Cover for the screw drive of a five-pocket evaporator. It keeps fingers and dirt out and shows which pocket is in use. Lengths run from the frame's front, heights from its top.

- Frame: 109 mm wide, 80 high, 198 long; its long top edges have a 1.5 mm radius.
- The front plate is 9.5 mm thick and stands 16 mm above the frame's top.
- M4 threads in the top: at 42 and 160 mm, 48.5 mm either side of the middle.
- M4 threads in each side: at 4.75 mm, 46.5 down; at 169 mm, 6 and 74 down.
- A 6 mm pointer travels along the middle from 45 to 146.6 mm, with a pocket every 25.4 mm. Its tip is 2 mm above the frame's top.
- Bellows and hoses hang below, so the underside stays open.
- Room: 130 mm wide.
- Light, for lifting by hand; 230 °C bake; 40 a year.

An open underside and three closed faces make a channel: one sheet, laser-cut and folded twice, which drops on from above. The sheet is 1.5 mm aluminium. 5052-H32 folds to an inside radius of one thickness without cracking, and that radius matches the frame's edges, so the cover sits down on them. At exactly the frame's width, 109 mm, a cover folded slightly narrow won't drop on, so the inside is 109.5 mm wide, 0.25 mm clear on each side. The top holes stay 48.5 mm from the middle, over the frame's threads.

At the front, the top and both bends are cut back 9.8 mm to let the 9.5 mm plate stand up through them. The sides run on and are screwed to that plate's edges.

The pointer's slot is 8 mm wide, 1 mm clear on each side, and 113.6 mm long, 3 mm clear at each end of the travel. Five engraved ticks, 25.4 mm apart, lie beside it.

All ten screw holes are 4.5 mm. They sit far enough from the bends for 7.6 mm heads to lie flat. With heads, the cover is about 117 mm wide. It is anodised.

The model, in CadQuery:

```python
"""Drive cover. x runs from the frame's front; z = 0 lies 77 mm below the frame's top."""

import cadquery as cq

CLEAR = {3: 3.4, 4: 4.5, 5: 5.5, 6: 6.6}
SIDES = (-1, 1)
POCKETS, POCKET_PITCH = 5, 25.4
STROKE = (POCKETS - 1) * POCKET_PITCH
FRAME_W, FRAME_LO, FRAME_HI, PLATE_T = 109, -3, 77, 9.5
BAR = 12
BAR_Y, BAR_ZS = (FRAME_W - BAR) / 2, (FRAME_LO + BAR / 2, FRAME_HI - BAR / 2)
SHEET, HOOD_L, SLOT_W, TICK_Y, TICK_L, TICK_W, TICK_DEPTH = 1.5, 196, 8, -12, 4, 0.6, 0.3
TOP_SCREW_XS, SIDE_SCREW_X, FRONT_SCREW_Z = (42, 160), 169, 30.5
POINTER_X = 45
POINTER_D = 6

HOOD_W = FRAME_W + 0.5  # inside, with play for the folded sheet to drop on
HOOD_TOP = FRAME_HI + SHEET
TICK_XS = [POINTER_X + i * POCKET_PITCH for i in range(POCKETS)]
SLOT_X, SLOT_L = POINTER_X + STROKE / 2, STROKE + 2 * POINTER_D
TOP_SCREWS = [(x, s * BAR_Y) for x in TOP_SCREW_XS for s in SIDES]
SIDE_SCREWS = [(PLATE_T / 2, FRONT_SCREW_Z)] + [(SIDE_SCREW_X, z) for z in BAR_ZS]
HOOD_NOTCH = (PLATE_T + 0.3, FRAME_HI - SHEET - 0.5)  # the end plate stands up through it


def block(width, top, r):
    """A block as long as the hood, with its upper long edges rounded."""
    return (
        cq.Workplane("XY", origin=(0, 0, FRAME_LO))
        .box(HOOD_L, width, top - FRAME_LO, centered=(False, True, False))
        .edges("|X and >Z")
        .fillet(r)
    )


# A sheet that is folded down on both sides
hood = block(HOOD_W + 2 * SHEET, HOOD_TOP, 2 * SHEET).cut(block(HOOD_W, FRAME_HI, SHEET))

notch_x, notch_z = HOOD_NOTCH
notch = cq.Workplane("XY", origin=(0, 0, notch_z)).box(
    notch_x, 2 * FRAME_W, HOOD_TOP - notch_z, centered=(False, True, False)
)

top = cq.Workplane("XY", origin=(0, 0, HOOD_TOP))
slot = top.center(SLOT_X, 0).slot2D(SLOT_L, SLOT_W).extrude(-SHEET)
ticks = top.pushPoints([(x, TICK_Y) for x in TICK_XS]).rect(TICK_W, TICK_L).extrude(-TICK_DEPTH)
top_screws = top.pushPoints(TOP_SCREWS).circle(CLEAR[4] / 2).extrude(-SHEET)
side_screws = cq.Workplane("XZ").pushPoints(SIDE_SCREWS).circle(CLEAR[4] / 2).extrude(FRAME_W, both=True)

result = hood.cut(notch).cut(slot).cut(ticks).cut(top_screws).cut(side_screws)
```
